Two side plates of a small landing gear unit have to be held parallel, 16 mm apart, and in line with each other. Three identical pieces between them do this, so 3,000 are needed a year.

Each plate is 3 mm thick. On its inner face is a round seat, 4.9 mm across and 1 mm deep, with a 3.2 mm hole through to an outside countersink for an M3 × 8 screw. The fitted screw's tip lies 2.95 mm from the middle of the gap.

One piece is also the leg's emergency stop. With the leg locked down, the leg's stop face lies 2.63 mm from the piece's axis; it must not touch in normal use, but should land on the piece in an overload. The unit is taken apart for repairs.

The plates must be located as well as held apart, and a 3.2 mm hole round an M3 screw is too loose for that. So the ends themselves fit the seats: 4.88 mm across in 4.9 mm.

The piece is 18 mm long overall and stands on the floors of both seats, which sets the 16 mm gap. The ends are 1.1 mm long in seats 1 mm deep, so the thicker middle stays 0.1 mm clear of each plate and can't upset that length.

The middle is 5 mm across, which puts its surface 0.13 mm from the leg's stop face: clear in use, close enough to catch an overload.

It is turned from brass rod, which cuts cleanly and takes a good small thread. Each end is threaded 6.7 mm deep, and the screw uses about 6 mm of that.

The part in CadQuery (millimetres):

```python
"""Cross spacer."""

import cadquery as cq

FRAME_GAP = 16
SPACER_D = 5
PILOT_SEAT_D, PILOT_DEPTH = 4.9, 1  # the spacers' ends stand in seats and locate the frames to each other
PILOT_D, PILOT_LENGTH, PILOT_EDGE = PILOT_SEAT_D - 0.02, PILOT_DEPTH + 0.1, 0.15
SPACER_LENGTH = FRAME_GAP + 2 * PILOT_DEPTH
SPACER_THREAD = 6.7
SCREW_D = 3
SCREW_PITCH = 0.5
SMALL_EDGE = 0.2

spacer = (
    cq.Workplane("XY")
    .cylinder(SPACER_LENGTH, PILOT_D / 2)
    .edges("%CIRCLE")
    .chamfer(PILOT_EDGE)
    .union(cq.Workplane("XY").cylinder(SPACER_LENGTH - 2 * PILOT_LENGTH, SPACER_D / 2))
    .faces(">Z")
    .workplane()
    .hole(SCREW_D - SCREW_PITCH)
)
for end in (">Z", "<Z"):
    spacer = (
        spacer.faces(end)
        .workplane(origin=(0, 0, 0))
        .cskHole(SCREW_D, SCREW_D + 2 * SMALL_EDGE, 90, SPACER_THREAD)
    )

result = spacer
```
